At one end of a slow robot hangs a metal tray, 6 mm thick, about 105 mm over the floor. Its two front corners are at ankle height and pass close to plants. Cover them.

Datum is the tray's sharp corner, with x along the front edge and y along the side; the real corner has a 3 mm radius. A 10 mm rod stands on the tray at x 11, y 17.5, and the 10.5 mm head of its screw is under the tray at the same place. Both are fitted before or after your part, as the workshop likes.

There is no load but knocks and brushing. Expect water, oil drips, pesticide and 40 °C. It must stay on without a tool, and be cheap to replace. One shape should fit the left and the right corner. 80 a year.

Eighty small pieces a year don't pay for a mould, so it is printed. PETG stands the water and 40 °C.

The guard is an L-shaped channel that slips over the corner and is glued. Its slot is 6.2 mm high for the 6 mm tray, and the inside corner is rounded to 2 mm. The outside has a 4 mm radius and stands only 2 mm beyond the tray.

Rod and screw head decide how far the lips may lap over the tray. The rod begins 6 mm from the side edge and the head 5.75, so the lips stop at 4 mm and the guard slides on with both in place.

One arm reaches 54 mm along the front, which meets things first, and the other 30 along the side. Top and bottom are alike, so the same piece turned over fits the other corner.

CAD program (CadQuery, mm):

```python
"""Corner guard. Slips over a corner of the tray, whose edges run along +x and +y."""

import cadquery as cq

TRAY_T = 6

guard = (
    cq.Workplane("XY", origin=(0, 0, -TRAY_T - 1.5))
    .polyline([(-2, -2), (54, -2), (54, 4), (4, 4), (4, 30), (-2, 30)])
    .close()
    .extrude(TRAY_T + 3)
    .edges(cq.selectors.NearestToPointSelector((-2, -2, -TRAY_T / 2)))
    .fillet(4)
    .edges(cq.selectors.NearestToPointSelector((4, 4, -TRAY_T / 2)))
    .fillet(1)
)

tray = (
    cq.Workplane("XY", origin=(-0.1, -0.1, -TRAY_T - 0.1))
    .box(60.1, 60.1, TRAY_T + 0.2, centered=False)
    .edges("|Z")
    .fillet(2)
)

result = guard.cut(tray)
```
